On a spreader's gauge plate, the user clamps a stop that the flow lever comes up against. This part sits on the front of the plate and is that stop.

- A carriage bolt M6 x 25 comes from behind through the 1.9 mm plate and a curved slot, 6.6 mm wide on a 74 mm radius. Its square neck is 4 mm long and 5.52 to 6.48 mm wide.
- A wing nut with a 12 mm base clamps from the front.
- The lever's edge sweeps by at 3.2 to 6.6 mm above the plate and must meet this part squarely, with about 30 N.
- Scale marks lie on an 83 mm radius, 4 mm apart; the setting must be readable against them.
- Wet hands, salt, 30,000 a year.

The body is a 14 mm round, 10 mm tall, so the lever meets the same shape at every setting and the wing nut sits 3.4 mm above the lever's face. That leaves 13 mm of bolt for the nut.

A pointer grows from the foot and reaches 9 mm from the centre, just to the ring of marks, where it narrows to 0.8 mm. It is 2 mm thick and passes 1.2 mm under the lever. To keep it roughly aimed, the foot has a 6.5 mm square socket, 2.8 mm deep, over the 2.1 mm of neck that stands out of the plate. With a neck at the small end of its range, the play in socket and slot together lets the pointer swing about 24 degrees each way, or 3.7 mm, nearly a whole division, until the nut is tight, so the user straightens it while clamping.

It is moulded in nylon. Above the square the bore widens to 9 mm, which keeps the wall near 2.4 mm, and the outside tapers slightly toward the nut for release.

CAD program (CadQuery, mm):

```python
"""Stop spacer."""

import cadquery as cq

BORE_DRAFT = 0.6
SEAT_L = 2.8
STOP_R = 74
STOP_D = 14
STOP_L = 10
STOP_NECK = 6
STOP_SQUARE = 6.5  # takes the largest square neck of a DIN 603 M6 bolt
TICK_R = 83
TICK_W = 0.8


def cored(d, narrow, wide):
    """A hole with draft, of this diameter at its narrow end."""
    return (
        cq.Workplane("XY")
        .workplane(offset=narrow)
        .circle(d / 2)
        .extrude(wide - narrow, taper=-BORE_DRAFT)
    )


tick = (
    cq.Workplane("XY")
    .polyline([
        (STOP_D / 2 - 2, -3.5),
        (TICK_R - STOP_R, -TICK_W / 2),
        (TICK_R - STOP_R, TICK_W / 2),
        (STOP_D / 2 - 2, 3.5),
    ])
    .close()
    .extrude(2)
)

spacer = (
    cq.Workplane("XY")
    .circle(STOP_D / 2)
    .extrude(STOP_L, taper=BORE_DRAFT)
    .union(tick)
    .cut(cq.Workplane("XY").rect(STOP_SQUARE, STOP_SQUARE).extrude(SEAT_L))
    .cut(cored(1.5 * STOP_NECK, SEAT_L, STOP_L))
)

result = spacer
```
